Two of these parts, one near the front and one near the back, carry a freeze dryer's shelf on its stand and keep the shelf's cold, down to -45 °C, from the stand, which may be at room temperature. Each fills a 16 mm gap and is passed by two M5 studs that hang from the shelf, 120 mm either side of the centreline. At its root, against the shelf, each stud has a collar of 6.5 mm diameter, 1 mm high. The stand's top is 3 mm stainless, flat to 150 mm either side, and 12 mm posts stand under it at 144 mm, in line with the studs; the shelf's front edge is 15 mm in front of that line. Pressing stoppers into vials can load the shelf with 7.1 kN, of which the rear part takes 4.1 kN. The chamber is under vacuum with water vapour, and 600 parts are needed a year.

The part has to insulate and yet bear a press load in the cold. UHMW polyethylene stays tough at -45 °C, takes up no water and conducts far less than metal. Through one bar flow about 0.45 x 0.0072 / 0.016 x 65 = 13 W; stainless would pass some thirty times as much.

It is a plain bar, sawn to 296 mm and drilled. That length carries its ends past the centres of the posts, so the load goes down into them, and stays on the flat of the stand's top. The 25 mm width keeps it under the shelf's front edge.

Over the whole bar, 4.1 kN is a mean of only 0.57 MPa. Above a post it is more: the 3 mm plate spreads 2.0 kN over roughly 200 mm² of bar, or 10 MPa, about half of what this plastic bears before it yields. Shifted by all the play in its holes, the bar leaves about 170 mm² there, or 12 MPa, still under two thirds of it.

The holes are 10 mm for 5 mm studs, because polyethylene shrinks much more than the steel round it. With the stand at room temperature the bar cools by 33 K on average, and each hole moves 120 x 0.00018 x 33 = 0.7 mm inward against its stud; with the stand as cold as the shelf it moves 1.4 mm. A 7 mm hole would leave 1 mm round the thread, but only 0.25 mm round the collar, so the bar would bind there. 10 mm leaves 1.75 mm round the collar and still keeps the bar on the flat and under the shelf's edge: shifted by that much, it reaches 149.75 mm of the 150 to the side and 14.25 mm of the 15 to the front.

The model, in OpenSCAD:

```openscad
// Shelf bar.

$fn = 96;

SHELF_TOP = 472;
SKIN = 3;
CORE = 10;
SHELF_Z = SHELF_TOP - 2 * SKIN - CORE;
STAND_TOP = 440;
BAR = [296, 25, SHELF_Z - STAND_TOP];
BAR_HOLE = 10;  // clears the stud's collar when the bar shrinks in the cold
STUD_X = 120;
eps = 0.01;

module holes(points, d, depth) {
    for (point = points)
        translate(point)
            translate([0, 0, -eps])
                cylinder(d = d, h = depth + 2 * eps);
}

module bar() {
    difference() {
        translate([-BAR[0] / 2, -BAR[1] / 2, 0])
            cube(BAR);
        holes([[-STUD_X, 0, 0], [STUD_X, 0, 0]], BAR_HOLE, BAR[2]);
    }
}

bar();
```
